Four of these carry the three phases and the earth from a motor's power plug to a circuit board that stands square to the plug's face. Together that makes 240,000 a year.

Datum: the socket's face; up is toward the plug.
- The plug's contacts take a 1 mm round pin that reaches 4.8 mm up. The pins stand at 3.2 mm pitch.
- The socket's plastic is moulded round the pin and ends 2 mm below the face.
- The board's holes are 1.3 mm, with their axis 3.6 mm below the face. The board lies between 6.3 and 7.5 mm to the side of the plug contact's axis.
- On the earth pin a 0.6 mm strap lies on the board's far side and is soldered as well.
- 4.8 A continuous, 17 A for short peaks; repeated plugging.

One piece from plug to solder joint saves a connection in the current's path, so this is a length of 1 mm wire with a single right-angle bend. Brass C260 bends well and is springy enough to stand plugging. A thin gold plating keeps the contact resistance low. At 4.8 A the wire carries 6 A/mm².

The bend has a 1.5 mm radius on its middle line and so starts 2.1 mm below the face, just under the plastic. The mould closes on straight, round wire there.

The tail reaches 8.3 mm to the side. It passes the board with 0.8 mm to spare, and on the earth pin still shows 0.2 mm beyond the strap. All four pins can then be the same. Both ends have a 0.2 mm chamfer that leads them into the contact and the board.

The part in FreeCAD (millimetres):

```python
"""Power pin."""

import FreeCAD as App
import Part
from FreeCAD import Vector

PIN_D, PIN_POINT = 1, 0.2  # diameter, and chamfer at both ends
POWER_PIN_UP = 4.8
POWER_PIN_DOWN = 3.6
POWER_PIN_TAIL = 8.3
POWER_PIN_R = 1.5


def make_power_pin():
    r = PIN_D / 2
    bend_z = POWER_PIN_R - POWER_PIN_DOWN

    upright = Part.makeCylinder(r, POWER_PIN_UP - bend_z, Vector(0, 0, bend_z))
    tail = Part.makeCylinder(
        r,
        POWER_PIN_TAIL - POWER_PIN_R,
        Vector(POWER_PIN_R, 0, -POWER_PIN_DOWN),
        Vector(1, 0, 0),
    )
    section = Part.Face(Part.Wire(Part.makeCircle(r, Vector(0, 0, bend_z), Vector(0, 0, -1))))
    bend = section.revolve(Vector(POWER_PIN_R, 0, bend_z), Vector(0, -1, 0), 90)

    pin = upright.multiFuse([bend, tail]).removeSplitter().Solids[0]
    ends = [
        e
        for e in pin.Edges
        if abs(e.CenterOfMass.z - POWER_PIN_UP) < 1e-4
        or abs(e.CenterOfMass.x - POWER_PIN_TAIL) < 1e-4
    ]
    return pin.makeChamfer(PIN_POINT, ends)


result = make_power_pin()
Part.show(result)
```
